- Left side of a duct that covers the motor leads between an electrics housing and the feet of two legs, seen from the duct's nose.
- Datums: the housing's end wall, the flat steel deck, and the duct's upright middle plane.
- A sheet canopy closes the top and the nose. Its underside is 267 mm above the deck at the end wall and falls straight to 171.5 mm at 288 mm out. The inside of its nose is 286.5 mm out.
- The canopy is 46 mm to each side of the middle at the nose and widens toward the housing.
- Inside, a cable clamp reaches 39 mm from the middle.
- The deck has M4 threads 60 mm from the middle, at 36 and 251 mm out.
- Canopy and walls lift off as one for service.
- Load: knocks from feet. Indoors.
- 120 a year.

Nothing but a stray foot loads this wall, so 1.5 mm DC01 sheet is enough, laser cut, with one bend. Its outer face stands 45 mm from the middle. That leaves 4.5 mm to the cable clamp and keeps it under the canopy's narrow nose.

The upper edge follows the canopy's slope, and stitch welds join the two so that the duct comes off in one piece. The top front corner is cut back a few millimetres to clear the bend between canopy and nose.

The foot turns outward by 28 mm. Turned inward it would run under the clamp, and its screws would be shut inside the duct. Two 4.5 mm holes match the deck's threads. The back edge stops 1 mm short of the housing, so the duct can be lowered past it.

The model, in CadQuery:

```python
"""Duct wall left.

Places are given as q (out from the housing's centre, with the end wall at 454), t (across, from the duct's middle) and z (up, with the deck at 65).
The result lies in the wall's own frame: its x is -q, its y is the height, and its z runs inward from the outer face, with the duct's middle at 45.
"""

import math
import cadquery as cq

BEND_RADIUS = {1.5: 1.5, 2: 2, 3: 4, 4: 5, 5: 6.5, 6: 9, 8: 12}  # inside, by thickness
CLEAR = {3: 3.4, 4: 4.5, 5: 5.5, 6: 6.6, 8: 9, 12: 13}  # clearance holes, by thread
DECK_Z = 65
CASE_T = 1.5
CASE_Z = 335
CASE_END_Q = 454
CASE_FLANGE = 28
DUCT_T = 45
DUCT_NOSE_Q = 742
DUCT_NOSE_Z = 238
DUCT_SCREW_Q = (490, 705)
DUCT_SCREW_T = 60


def canopy(s):
    """A point on the underside of the duct's canopy, at s up the slope from the nose."""
    run, rise = DUCT_NOSE_Q - CASE_END_Q, CASE_Z - CASE_T - DUCT_NOSE_Z
    length = math.hypot(run, rise)
    return -DUCT_NOSE_Q + s * run / length, DUCT_NOSE_Z - CASE_T + s * rise / length


length = math.hypot(DUCT_NOSE_Q - CASE_END_Q, CASE_Z - CASE_T - DUCT_NOSE_Z)
back, front = CASE_END_Q + 1, DUCT_NOSE_Q - CASE_T
inner = BEND_RADIUS[CASE_T]
outer = inner + CASE_T
bend_y, bend_z = DECK_Z + outer, CASE_T - outer  # the bend's axis

# The wall's back edge leans slightly; the bend ends where that edge meets it
top = canopy(length - 1.1)
bend_back = -back + (top[0] + back) * (bend_y - DECK_Z) / (top[1] - DECK_Z)

wall = (
    cq.Workplane("XY")
    .polyline([(bend_back, bend_y), (-front, bend_y), (-front, DUCT_NOSE_Z - 5), canopy(5), top])
    .close()
    .extrude(CASE_T)
)

diagonal = math.sqrt(0.5)
bend = (
    cq.Workplane("YZ", origin=(-front, 0, 0))
    .moveTo(bend_y, CASE_T)
    .threePointArc((bend_y - outer * diagonal, bend_z + outer * diagonal), (DECK_Z, bend_z))
    .lineTo(DECK_Z + CASE_T, bend_z)
    .threePointArc((bend_y - inner * diagonal, bend_z + inner * diagonal), (bend_y, bend_z + inner))
    .close()
    .extrude(bend_back + front)
)

flange = (
    cq.Workplane("XZ", origin=(0, DECK_Z, 0))
    .moveTo(-(front + back) / 2, (bend_z - CASE_FLANGE) / 2)
    .rect(front - back, bend_z + CASE_FLANGE)
    .pushPoints([(-q, DUCT_T - DUCT_SCREW_T) for q in DUCT_SCREW_Q])
    .circle(CLEAR[4] / 2)
    .extrude(-CASE_T)
)

result = wall.union(bend).union(flange)
```
